An oil gauge is screwed into the cover of a sealed transformer, and the opening beneath it also serves for filling. We need the threaded seat that is welded over a 36 mm hole in the 6 mm steel cover. The gauge has an M42 × 2 spigot, 18 mm long, with a 4 mm run-out groove under a 64 mm flange. A flat rubber ring, 62 mm outside and 42.5 mm inside, seals under the flange and is 2.5 mm thick when tight. The spigot must not touch the cover. Oil comes up to 32 kPa and about 100 °C. One goes on each of 600 units a year.

The seat must hold the gauge upright, seal under its flange, and be weldable to the cover. S235 hollow bar suits all three, and wastes less than boring solid bar. Thread and sealing face are cut in one chucking, so the flange meets the rubber squarely.

The height is 19 mm. With 2.5 mm of rubber the flange stands at 21.5 mm, and the 18 mm spigot ends 3.5 mm above the cover.

The top 2.5 mm is bored plain to 44 mm. This clears the run-out of the gauge's thread and leaves 16.5 mm of M42 × 2 below.

At 65 mm outside, the face reaches 1.5 mm beyond the rubber ring, and the wall round the thread is 11.5 mm thick, stout enough to be welded.

The model, in CadQuery:

```python
"""Gauge boss. Tapped M42 x 2 under a plain mouth that clears the run-out of the gauge's thread; it is the oil filler too."""

import cadquery as cq

GAUGE_BOSS_D = 65
GAUGE_BOSS_H = 19
GAUGE_THREAD = 42
GAUGE_MOUTH_D = 44
GAUGE_MOUTH = 2.5

result = (
    cq.Workplane("XY")
    .circle(GAUGE_BOSS_D / 2)
    .extrude(GAUGE_BOSS_H)
    .faces(">Z")
    .workplane()
    .cboreHole(GAUGE_THREAD, GAUGE_MOUTH_D, GAUGE_MOUTH)
)
```
